The lead of a small servo motor leaves through the end wall of its metal case. This part protects the lead there, closes the opening and passes a tug on the lead into the wall.

Datum: the lead's centre line at the wall's outer face.
- Three round cores, 1.2 mm each, lie side by side and touch.
- The wall is 1.4 mm thick beside and below its opening. Above it only the outer 0.8 mm is left. The opening is 4.8 mm wide and closes to 2.15 mm high when the case is shut; until then it is open on one side.
- Inside, a collar on the lead, 4.7 × 2.3 mm and 1.2 mm long, pulls against this part. Its near face lies 2.1 mm inward of the datum.
- The case floor is 2.3 mm below the centre line.
- Outside, a notch 8 mm wide and 4 mm deep is free.
- The lead flexes in use; dry, −20 to 60 °C.
- 3,000 a year.

The part has to bend with the lead, close round it and hold in the wall, so I mould it in soft TPE as one piece. The mould parts along the plane of the lead, and a slide forms the slot for the three cores.

The neck fills the 4.8 mm opening but is 2.4 mm high against 2.15 mm. Closing the case squeezes it by 0.25 mm on to the cores, over the outer 0.8 mm of its length.

Inside the wall a keeper of 5.4 × 3.8 mm, 0.7 mm thick, fills the space up to the collar. A tug presses the collar on the keeper and the keeper on the wall beside and below the opening; above it the wall stands 0.6 mm clear of the keeper. At 3.8 mm high it stays 0.4 mm off the floor.

Outside, a flange of 6 × 3.8 mm covers the edges of the opening. A smaller nose runs on for 1.8 mm, so the cores bend over rubber and not over metal. Flange and nose project 2.85 mm with the mould line, within the notch, and their outer edges are rounded by 0.4 mm.

The part in FreeCAD (millimetres):

```python
"""Grommet. Origin: on the lead's centre line, at the outside of the end wall."""

import FreeCAD as App
import Part
from FreeCAD import Vector

wall = 0.8
lip_w = 0.6
core_d = 1.2
flange_w, flange_h, flange_l = 6, 3.8, 1
nose_w, nose_h, nose_l, grommet_r, grommet_edge_r = 5, 2.7, 1.8, 0.5, 0.4
mould_line_w, mould_line_h = 0.2, 0.05
neck_w, neck_h, keeper_w, keeper_l = 4.8, 2.4, 5.4, 0.7
cover_wall = wall + lip_w


def centred_box(x, length, w, h):
    return Part.makeBox(length, w, h, Vector(x, -w / 2, -h / 2))


def rounded_box(x, length, w, h):
    box = centred_box(x, length, w, h)
    corners = [e for e in box.Edges if abs(e.CenterOfMass.x - (x + length / 2)) < 1e-4]
    return box.makeFillet(grommet_r, corners)


def lead_slot(x, length):
    r, y = core_d / 2, core_d
    outline = Part.Wire([
        Part.LineSegment(Vector(x, -y, -r), Vector(x, y, -r)).toShape(),
        Part.Arc(Vector(x, y, -r), Vector(x, y + r, 0), Vector(x, y, r)).toShape(),
        Part.LineSegment(Vector(x, y, r), Vector(x, -y, r)).toShape(),
        Part.Arc(Vector(x, -y, r), Vector(x, -y - r, 0), Vector(x, -y, -r)).toShape(),
    ])
    return Part.Face(outline).extrude(Vector(length, 0, 0))


steps = ((0, flange_l, flange_w, flange_h), (flange_l, nose_l, nose_w, nose_h))
parts = []
for x, length, w, h in steps:
    block = rounded_box(x, length, w, h)
    end_edges = [e for e in block.Edges if abs(e.CenterOfMass.x - (x + length)) < 1e-4]
    parts.append(block.makeFillet(grommet_edge_r, end_edges))
for x, length, w, h in steps:
    mould_line = centred_box(x, length + mould_line_h, w + 2 * mould_line_h, mould_line_w)
    end_x = x + length + mould_line_h
    corners = [e for e in mould_line.Edges
               if abs(e.CenterOfMass.x - end_x) < 1e-4 and abs(e.CenterOfMass.z) < 1e-4
               and abs(e.CenterOfMass.y) > w / 4]
    parts.append(mould_line.makeFillet(grommet_edge_r + mould_line_h, corners))
parts.append(centred_box(-cover_wall, cover_wall, neck_w, neck_h))
parts.append(rounded_box(-cover_wall - keeper_l, keeper_l, keeper_w, flange_h))

grommet = parts[0].multiFuse(parts[1:]).removeSplitter()
slot_l = 2 * (flange_l + nose_l)
grommet = grommet.cut(lead_slot(-slot_l, 2 * slot_l)).removeSplitter()

result = grommet
Part.show(result)
```
